- Closing part of a check valve in a compressor's helium return. It should stay open while the machine runs.
- Datum: the mouth of a 90° coned seat in brass, 9.8 mm narrowing to 9. The axis is level; the chamber behind is 14.5 mm in diameter.
- A screwed cap ends 24.1 mm from the datum. Its end has a 5 mm blind hole, 14 mm deep.
- A light spring, 5.9 mm inside, fills the last 21 mm before the cap. It pushes with 0.07 N shut and 0.17 N at 3 mm of lift.
- Flow: 1.4 l/s at 8 bar, with a ripple at 1.2 Hz. The part must not chatter, and may cost 0.1 bar at most.
- The outlet is a 10 mm hole in the chamber's side, centred 15.6 mm from the datum.
- 300 a year.

With only 0.07 N to shut it, this part must be light and seal gently. PEEK does both and stands the oil. The same shape in steel would weigh about 0.09 N, more than the spring's push. It is turned from bar.

To stop chatter, the flow itself has to hold it open. The head is 13.5 mm wide, which leaves a ring of only 22 mm² in the chamber. Gas passes there at about 64 m/s and loses some 0.03 bar, which presses on the head with about 0.4 N, well over the spring's 0.17. The stem then rests on the bottom of the cap's hole, after 3 mm of lift.

The stem is 4.95 mm, so it has just 0.05 mm of play in that blind hole. Gas trapped behind it damps quick movements. A 5.6 mm shoulder guides the spring, and a 90° cone matches the seat.

CAD program (OpenSCAD, mm):

```openscad
// Check poppet, with its stem up. The origin is the apex of the cone, whose tip is cut off at z = 1.5;
// when the valve is shut, the mouth of the seat lies at z = 4.9.

$fn = 96;

lead_in = 0.5;  // chamfer on the stem's end
poppet_head = 8;
poppet_stem = 5;
poppet_l = 40;
poppet_tip = 3;
spring_guide_l = 16;
check_poppet = [13.5, 5.6, 0.05];  // the flow round its wide head holds it on its stop, and its stem is a dashpot in the cap's blind hole

// A section given as diameter, height, revolved about z.
module turned(corners) {
    rotate_extrude()
        polygon([for (c = corners) [c[0] / 2, c[1]]]);
}

// From the stem's end to the tip of the 90 degree cone.
function poppet_outside(size) =
    let (
        head = size[0],
        guide = size[1],
        play = size[2],
        stem = poppet_stem - play,
        step = poppet_head + spring_guide_l
    )
    [
        [stem - 2 * lead_in, poppet_l],
        [stem, poppet_l - lead_in],
        [stem, step],
        [guide, step - 1],
        [guide, poppet_head],
        [head, poppet_head],
        [head, head / 2],
        [poppet_tip, poppet_tip / 2]
    ];

turned(concat([[0, poppet_l]], poppet_outside(check_poppet), [[0, poppet_tip / 2]]));
```
